Four corner posts carry a floor-standing instrument cabinet. Heights are from the post's foot.

- The post stands on a foot plate at 0 and ends under the roof sheet at 1,562 mm.
- Rails 30 mm square meet two adjacent faces, one, both or neither according to height and corner, centred at 15, 433, 927, 1,162 and 1,330.
- Beams 30 wide and 60 tall meet the same faces, at 741.5 (centre) only one of them and at 1,532 both.
- Each rail carries one M8 button-head screw in its end, and each beam two, 15 above and below its centre. They are tightened with a 5 mm key after the rail is in place.
- Sheets and panes fasten to the outer faces with M4 screws, at heights that may still change.
- Load: 700 N down each post, of which 330 N enters at the lower beam.
- Indoors, with occasional splashes.
- 80 a year.

Sheets must fasten at heights not yet settled, and rails must join on two faces. A slotted extrusion does both without a drilled pattern for each sheet. I take 30 mm square 6063-T6 with an 8.2 mm slot in every face, saw it to 1,562 mm, drill it and anodise it.

The rails' screw heads slide into the slots from the top, and the slot lips are clamped between head and rail. A key has to reach those heads from the far side, so 6.5 mm holes go right through at each of the nine screw heights. I drill them in both directions. All four posts are then the same piece and fit any corner, at the cost of a few unused holes.

Strength isn't the issue: 700 N on the 308 mm² or so left at a pair of key holes is 2.3 MPa.

The part in build123d (millimetres):

```python
"""Post."""

from build123d import *

RIGHT = (1, 0, 0)
BACK = (0, 1, 0)
SIDES = (-1, 1)
PROFILE, SLOT, LIP, CAVITY, CAVITY_DEEP, SLOT_DEEP, SLOT_FLOOR, CORE = 30, 8.2, 2.1, 16.5, 5.5, 9, 9.5, 6.8
FRAME_TOP = 1674
CASTOR_H = 102
FOOT_T = 10
FRAME_FOOT = CASTOR_H + FOOT_T
DECK_Z, DECK_T = 1062, 8
FLOOR_RAIL_Z, SHELF_RAIL_Z, DECK_RAIL_Z = FRAME_FOOT + PROFILE / 2, 545, DECK_Z - DECK_T - PROFILE / 2
SCREEN_RAIL_Z, REAR_RAIL_Z, TOP_BEAM_Z = 1274, 1442, FRAME_TOP - PROFILE
KEY_HOLE = 6.5
BASE_T = 20
BASE_Z = 905
TUB_T = 1.5
TUB_Z = BASE_Z - BASE_T - TUB_T
HANGS = (Align.CENTER, Align.CENTER, Align.MAX)
CUT = Mode.SUBTRACT


def facing(points, way):
    return [Location(Plane(Vector(p), z_dir=way)) for p in points]


def drill(points, way, d, depth, lead_in=0):
    """Holes into the face that looks along way."""
    with Locations(*facing(points, way)):
        Cylinder(d / 2, depth, align=HANGS, mode=CUT)
        if lead_in:
            Cone(d / 2, d / 2 + lead_in, lead_in, align=HANGS, mode=CUT)


def slotted_section(cells, size=PROFILE):
    """Section of slot-8 profile, one square cell or two in a row along y, with a core hole in each."""
    half = [(SLOT / 2, 1), (SLOT / 2, -LIP), (CAVITY / 2, -LIP), (CAVITY / 2, -CAVITY_DEEP), (SLOT_FLOOR / 2, -SLOT_DEEP)]
    centres = [(k - (cells - 1) / 2) * size for k in range(cells)]
    slots = [Location((s * size / 2, y), -90 * s) for s in SIDES for y in centres] + [Location((0, s * cells * size / 2), 90 - 90 * s) for s in SIDES]
    with BuildSketch() as section:
        RectangleRounded(size, cells * size, 2)
        with Locations(*slots):
            Polygon(*[(-u, v) for u, v in half], *half[::-1], align=None, mode=CUT)
        with Locations(*[(0, y) for y in centres]):
            Circle(CORE / 2, mode=CUT)
        if cells == 2:
            Polygon((13, -4.5), (13, 4.5), (8.5, 4.5), (3.5, 9.5), (-3.5, 9.5), (-8.5, 4.5), (-13, 4.5), (-13, -4.5), (-8.5, -4.5), (-3.5, -9.5), (3.5, -9.5), (8.5, -4.5), align=None, mode=CUT)
        if size > PROFILE:
            with GridLocations(size - 14, size - 14, 2, 2):
                RectangleRounded(9, 9, 1, mode=CUT)
    return section.sketch


beams = [z + s * PROFILE / 2 for z in (TUB_Z - PROFILE, TOP_BEAM_Z) for s in SIDES]
levels = [z - FRAME_FOOT for z in (FLOOR_RAIL_Z, SHELF_RAIL_Z, DECK_RAIL_Z, SCREEN_RAIL_Z, REAR_RAIL_Z, *beams)]
with BuildPart() as post:
    extrude(slotted_section(1), amount=FRAME_TOP - FRAME_FOOT)
    drill([(PROFILE / 2, 0, z) for z in levels], RIGHT, KEY_HOLE, PROFILE)
    drill([(0, PROFILE / 2, z) for z in levels], BACK, KEY_HOLE, PROFILE)

result = post.part
```
